Each outer limb of a three-phase transformer core (two a unit, 1,000 a year) carries the 50 Hz flux of a coil with 10.5 V a turn, at no more than 1.75 T and with little loss, in oil at up to 100 °C. It joins two yokes, 190 high and cut to the limb's own steps, whose middles lie 525 above and below its own and leave a window 860 high; clamps squeeze limb and yokes together at a thickness of 190. The coil's tube, of 206 bore with a flat 95.1 in front of the axis, drops over the limb with about 3 of play except at the flat, and wedges 40 wide then bear on its two sides and its back, 95 from the axis.

The round tube leaves a circle of 200, and the flux wants as much steel in it as possible. Six sheet widths, from 190 down to 60, fill it with 287 cm². About 4% of that is air between the sheets, so 276 cm² of steel carry 10.5 / (4.44 x 50 x 0.0276) = 1.71 T. The widest step is 60 thick and the narrowest 60 wide, so each wedge finds a flat wider than its 40.

The material is grain-oriented steel, sheared from strip 0.27 thick and stacked. Thin sheets keep eddy currents small, and the grain runs along the limb. The ends are mitred at 45°, so the flux leaves the grain only at the joint itself. The widest sheets are nominally 860 long on the window side and 1240 on the outer.

The mitres are shifted by 5, out and in by turns, from one book of sheets to the next. Limb and yoke thus overlap by about 10, and flux that meets a gap can pass through the neighbouring sheets. That holds only for thin books: in one 30 thick, of some 100 sheets, most of the flux would have to cross the gap, at a higher loss and magnetising current. The limb is therefore laid in books of two sheets, and the yokes' designer is asked for the same. The stack has 190 x 0.96 / 0.27 = 676 sheets, so that makes some 340 books, and no gap is more than two sheets deep. The program shows the same interlock in fewer books, 4.5 to 30 thick.

CAD program (FreeCAD, mm):

```python
"""Outer limb."""

import FreeCAD as App
import Part
from FreeCAD import Vector

PACKETS = [(190, 60), (175, 96), (155, 126), (130, 150), (100, 172), (60, 190)]  # sheet width, stack up to that step
CORE_W = PACKETS[0][0]
BOOKS, STEP_LAP = 2, 10  # books of sheets in each packet, and how far neighbouring books overlap at a joint
LAP_PLAY = 0.35  # on each side of a lap; over the whole stack it comes to the 4% of air between the sheets
WINDOW_H = 860
LIMB_L = WINDOW_H + CORE_W


def outline(points, y):
    """A closed face through (u, v) points."""
    corners = [Vector(u, y, v) for u, v in points]
    return Part.Face(Part.makePolygon(corners + corners[:1]))


def stepped(sheet, lapping=STEP_LAP / 2, relief=0):
    """A stack of packets; sheet(h, s) gives the outline of a sheet that is 2 h wide, with its mitres shifted by s into the yoke.

    The shift changes sides from book to book, so that limbs and yokes interlock. The books that are shifted by lapping stand out,
    less their relief, and go between those of the other piece with play. They are drawn thicker than they are laid, which is two sheets to a book"""
    laid, shift = 0, STEP_LAP / 2
    parts = []
    for width, stack in PACKETS:
        book = (stack / 2 - laid) / BOOKS
        parts.append(outline(sheet(width / 2, -lapping), -laid).extrude(Vector(0, -BOOKS * book, 0)))
        for _ in range(BOOKS):
            if shift == lapping:
                play = LAP_PLAY if laid else 0
                face = outline(sheet(width / 2, shift + relief), -laid - play)
                parts.append(face.extrude(Vector(0, play - book, 0)))
            laid, shift = laid + book, -shift
    half = parts[0].multiFuse(parts[1:]).removeSplitter()
    return half.fuse(half.mirror(Vector(0, 0, 0), Vector(0, 1, 0))).removeSplitter()


z = LIMB_L / 2

result = stepped(lambda h, s: [(h, -z - s - h), (h, z + s + h), (-h, z + s - h), (-h, h - z - s)])
Part.show(result)
```
